Inside a drive's plastic lever, this part passes the hand's effort to the server bay. Datum: the lever's pin, at mid-height; x right, y rear, z up; mm.

- Pin 2.9. The lever turns 75 degrees.
- Closed, it bears with 60 N, about 7.5 from the pin, on the rear edge of a steel bar at y 0.1, which begins at x 6.7. It leaves through a window 4 high.
- Closing effort comes from the lever's front wall, inner face at y -7.5, reachable to x -14.5. Left of the pin, only z -1.8 to -0.1 is free.
- Opening effort comes from a gusset face at x -0.5, y -7.5 to -5, above z -0.1: up to 244 N. A fixed stop then holds the part's rear face, 5.2 to 7.5 from the pin.
- A torsion spring, 5 across, surrounds the pin above z -0.2.
- The part lies in a slot of the lever, 3.6 high. The lever's heel wall slopes from x -0.4, y -7.5 to x 3, y -4.1, and a post of the lever begins at x 4, from y -2.2 to -0.4.
- 200,000 a year.

It rubs on a steel edge and has one outline at two heights, which suits pressing from powder along the pin. I use sintered stainless steel, which needs no plating.

The lower 1.5 mm is a web over the whole outline. Nose and lug rise to 3.4 mm, and their inner edge is angled round the spring to seat its coil.

The lug reaches 8.5 mm from the pin, 1.8 mm past the bar's inner edge, and is 3.2 mm deep. Its hardest load is the open stop: 244 N at 6 mm is balanced by about 230 N at 6.4 mm. On a root at 3.9 mm that is 230 x 2.5 / 5.8 = 99 MPa.

The tail ends in a 3.2 mm flat, centred 11.9 mm from the pin, so closing puts only 60 x 7.5 / 11.9 = 38 N on the plastic wall. The nose stands 0.1 mm from the gusset, about one degree of play. The hole is 3.1 mm, so the part also shifts 0.1 mm either way on the pin: 0.1 / 6 + 0.1 / 11.9 adds 1.4 degrees, which makes about 2.4 in all.

The part in CadQuery (millimetres):

```python
"""Cam. Its tail lies on the lever's front wall and takes the closing torque there; its nose takes the opening one from the lever's gusset.

The origin is the middle of the drive's front face; the lever's pin stands at PIVOT."""

import cadquery as cq

PIVOT = (33.3, -11.6)
PIN_D = 3
LEVER_REAR = -13.8
LEVER_FRONT = -20.5
HEEL = 3.9  # the end face, from the pivot
LEVER_WALL = 1.4
CHANNEL_X = (-11.2, 27.1)
CLEVIS_X = 28.5
CAM_T, LUG_L, LUG_Y = 3.4, 8.5, (0.1, 3.3)  # from the pivot
CAM_WEB, CAM_PLAY, TAIL_X, TAIL_TIP, TAIL_PAD = 1.5, 0.1, 19, 2.2, 4
CAM_STEP = CAM_WEB - CAM_T / 2
COIL_SEAT = [(3.5, LUG_Y[1]), (2.7, 0), (2.7, -1.1), (-0.4, -4)]  # from the pivot


def outline(*corners):
    """A polygon of (x, y) or (x, y, radius) corners."""
    points = [c[:2] for c in corners]
    sketch = cq.Sketch().polygon(points + points[:1])
    for x, y, r in (c for c in corners if len(c) == 3):
        sketch = sketch.reset().vertices(cq.selectors.NearestToPointSelector((x, y, 0))).fillet(r)
    return sketch.reset()


def nest_corners(play=0):
    """The inside of the lever's heel, in which the cam's nose lies."""
    front, x = LEVER_FRONT + LEVER_WALL + play, CLEVIS_X + play
    return [(x, PIVOT[1]), (x, front), (PIVOT[0] - 0.4, front), (PIVOT[0] + HEEL - 0.9, front + HEEL - 0.5)]


x, y = PIVOT
side, (front, rear) = x + HEEL, [y + s for s in LUG_Y]
knee, floor = nest_corners(CAM_PLAY)[2], LEVER_FRONT + LEVER_WALL
nose_and_lug = [knee, (side, knee[1] + side - knee[0]), (side, front, 0.4), (x + LUG_L, front, 0.4), (x + LUG_L, rear, 1)]
tail = [(CHANNEL_X[1], LEVER_REAR - 0.2, 3), (TAIL_X, floor + TAIL_TIP, 0.8), (TAIL_X, floor, 0.8), (TAIL_X + TAIL_PAD, floor)]
web = (
    cq.Workplane("XY")
    .workplane(offset=-CAM_T / 2)
    .placeSketch(outline(*nose_and_lug, (x - 2, rear, 2), *tail))
    .extrude(CAM_WEB)
    .pushPoints([PIVOT])
    .circle(PIN_D / 2 + 0.05)
    .cutThruAll()
)
# the spring lies on the web; nose and lug have the full thickness, and seat its coil until the pin is in
nose = (
    cq.Workplane("XY")
    .workplane(offset=CAM_STEP)
    .placeSketch(outline(*nose_and_lug, *[(x + u, y + v) for u, v in COIL_SEAT]))
    .extrude(CAM_T - CAM_WEB)
)

result = web.union(nose)
```
